A small robot joint has a greased gear on one side and a dry motor on the other. This part divides them and holds the motor shaft's front bearing.

- Datum: the gear ring's rear face, 60 mm in diameter. A 47 mm pilot stands 1.5 mm out of it.
- Motor case on the other side: its face is 4 mm from the datum, with a 43 mm bore.
- Twelve M3 screws on a 54 mm circle, the first at 15°, clamp case and gear ring together through this part.
- Shaft 15 mm in diameter, with a lip seal 21 mm outside and 3 mm wide.
- Bearing 15 × 24 × 5 mm, from 6.9 to 11.9 mm. It must be free to move along the axis, pushed by a 35 N wave spring that is 1.5 mm high when fitted.
- The motor's winding begins 9.6 mm from the datum and is 30.6 mm inside.
- 3,750 rpm; 1,500 a year.

This part centres the shaft between gear and motor, so its bores and pilots must agree. I turn it from 6061 in two chuckings and drill the twelve 3.4 mm screw holes afterwards. Aluminium also carries heat from the bearing to the case.

The flange is 59.6 mm across and 4 mm thick. A 47 mm recess takes the gear ring's pilot, and a 43 mm step, 1.5 mm high, enters the motor case.

The seal is pressed into a 21 mm bore from the gear side, up to a ledge 0.8 mm thick. The wave spring rests on the other side of that ledge and pushes the bearing along its 24 mm bore. One ledge thus serves both and keeps the stack short.

Round the bearing, the nose is 28 mm outside: a 2 mm wall that still clears the winding by 1.3 mm, so the bearing can reach 2.3 mm into the coil, which shortens the joint.

The part in CadQuery (millimetres):

```python
"""End shield 17. Closes the gear's grease room with the shaft seal. The front motor bearing floats in it, on a wave spring.
The gear ring's rear face, the brief's datum, is at z = 45.4; the motor lies toward +z."""

import cadquery as cq

CLEAR = 3.4  # M3
LEAD_IN = 0.4
LIP_LEAD_IN = 0.3
SPLINE_STEP = 1.5
LEDGE = 0.8

# diameters
gear = 60
spline_pilot = 47
spline_circle = 54
stator = 43
ball = (15, 24, 5)
shaft_seal = (15, 21, 3)
spring_fitted = 1.5

# stations along z
spline1 = 45.4
seal0, case0 = spline1 + SPLINE_STEP + 0.1, spline1 + 4
spring0 = seal0 + shaft_seal[2] + LEDGE
front0 = spring0 + spring_fitted
front1 = front0 + ball[2]

flange_r = (gear - 0.4) / 2
pilot_r = spline_pilot / 2
stator_r = stator / 2
neck_r = (ball[1] + 4) / 2
ball_r = ball[1] / 2
seal_r = shaft_seal[1] / 2
lip_r = (shaft_seal[1] - 3) / 2

section = [
    (flange_r, spline1),
    (flange_r, case0),
    (stator_r, case0),
    (stator_r, case0 + 1.5),
    (neck_r, case0 + 1.5),
    (neck_r, front1),
    (ball_r, front1),
    (ball_r, spring0),
    (lip_r, spring0),
    (lip_r, spring0 - LEDGE),
    (seal_r, spring0 - LEDGE),
    (seal_r, seal0),
    (pilot_r, seal0),
    (pilot_r, spline1),
]

# outer corners between the end faces: (radius, z)
shoulders = [(flange_r, case0), (stator_r, case0 + 1.5), (seal_r, seal0)]


def on_shoulder(edge):
    return any(abs(edge.radius() - r) < 0.01 and abs(edge.Center().z - z) < 0.01 for r, z in shoulders)


piece = (
    cq.Workplane("XZ")
    .polyline(section)
    .close()
    .revolve(360, (0, 0), (0, 1))
    .faces("<Z or >Z")
    .edges("%CIRCLE")
    .chamfer(LEAD_IN)
    .edges("%CIRCLE")
    .filter(on_shoulder)
    .chamfer(LEAD_IN)
    .edges(cq.selectors.RadiusNthSelector(0))
    .chamfer(LIP_LEAD_IN)
)

spline_screws = (
    cq.Workplane("XY", origin=(0, 0, spline1))
    .polarArray(spline_circle / 2, 15, 360, 12)
    .circle(CLEAR / 2)
    .extrude(case0 - spline1)
)

result = piece.cut(spline_screws)
```
